- Function: first reduction for the last axis of a robot wrist, from a servo motor to a long rod; 7:1.
- Pinion: module 1, 12 teeth, 20°, profile shift +0.4; centre distance 48 mm.
- Rod: seat 13.03 mm, 14 mm long, ending at a 14 mm shoulder (datum). Key 4 x 4 x 8.
- Measured back from the shoulder, the pinion's teeth run from 2 to 12 mm, and a bearing plate stands at 14 mm. Two screw heads on that plate, 9.4 mm across and centred 17.5 mm from the rod's axis, reach to 11.8 mm.
- Ahead of the shoulder, another wheel, 109 mm across, starts at 2 mm.
- Torque on the rod: 6 N m peak, reversing; speed up to 350 rpm.
- Runs in semi-fluid grease. Play matters, as it shows at the tool.
- Quantity: 300 a year.

A 7:1 ratio on 12 teeth gives 84 teeth, and a shift of −0.4 keeps the 48 mm centre distance. The tips then measure 85.2 mm.

Force is small: 6 N m at 42 mm radius is 143 N. Width is set by alignment, so the teeth are 8 mm wide inside the pinion's 10 mm, with 1 mm over at each side.

A hub 26 mm across and 3 mm long stands on the shoulder side. It reaches to the rod's shoulder, and brings the bore to 11 mm for a steadier seat. Teeth and hub together end 3 mm short of the bearing plate, and 0.8 mm short of the screw heads on it.

The 13 mm bore is a press fit of 0.03 mm on the rod, so the wheel can't rock when torque reverses; a 4 mm keyway backs it up.

Case-hardening steel 16MnCr5 is turned, hobbed, hardened and ground on its seats. Hard flanks keep the play that was set at assembly.

The part in CadQuery (millimetres):

```python
"""Turn wheel. z = 0 is the toothed face toward the bearing plate; the hub meets the rod's shoulder, the brief's datum, at z = 11."""

import math
import cadquery as cq

BACKLASH = 0.02
KEY_DEPTH = 1.8  # DIN 6885: in the hub

module, count, shift, width = 1, 84, -0.4, 8
pitch = module * count / 2
root = pitch + module * (shift - 1.25)
tip = pitch + module * (1 + shift)

hub, bore, length = 26 / 2, 13 / 2, 11
edge = 0.3
hub_key = 4


def half_tooth(radius):
    """Half the angle that an involute tooth of 20 degrees takes at that radius."""
    angle = math.radians(20)
    there = math.acos(min(1, pitch * math.cos(angle) / radius))
    return (math.pi / 2 + 2 * shift * math.tan(angle) - BACKLASH / module) / count + math.tan(angle) - angle - math.tan(there) + there


def polar(radius, angle):
    return (radius * math.cos(angle), radius * math.sin(angle))


# Turned blank
piece = (
    cq.Workplane("XZ")
    .polyline([
        (bore + edge, 0),
        (tip - edge, 0),
        (tip, edge),
        (tip, width - edge),
        (tip - edge, width),
        (hub, width),
        (hub, length - edge),
        (hub - edge, length),
        (bore + edge, length),
        (bore, length - edge),
        (bore, edge),
    ])
    .close()
    .revolve(360, (0, 0), (0, 1))
)

# Gaps between the spur teeth; one tooth stands on +x
top = tip + 0.05
flank = [(r, half_tooth(r)) for r in (root + (top - root) * (k / 2) ** 1.4 for k in range(3))]
gaps = cq.Workplane("XY").circle(top + 1)
for k in range(count):
    mid = 2 * math.pi * k / count
    rising = [polar(r, mid - a) for r, a in flank]
    falling = [polar(r, mid + a) for r, a in flank]
    gaps = gaps.lineTo(*rising[0]) if k else gaps.moveTo(*rising[0])
    gaps = (
        gaps.threePointArc(rising[1], rising[2])
        .lineTo(*falling[2])
        .threePointArc(falling[1], falling[0])
    )
gaps = gaps.close().extrude(width)

# Keyway through the hub
keyway = cq.Workplane("XY").box(bore + KEY_DEPTH, hub_key, length, centered=(False, True, False))

result = piece.cut(gaps).cut(keyway)
```
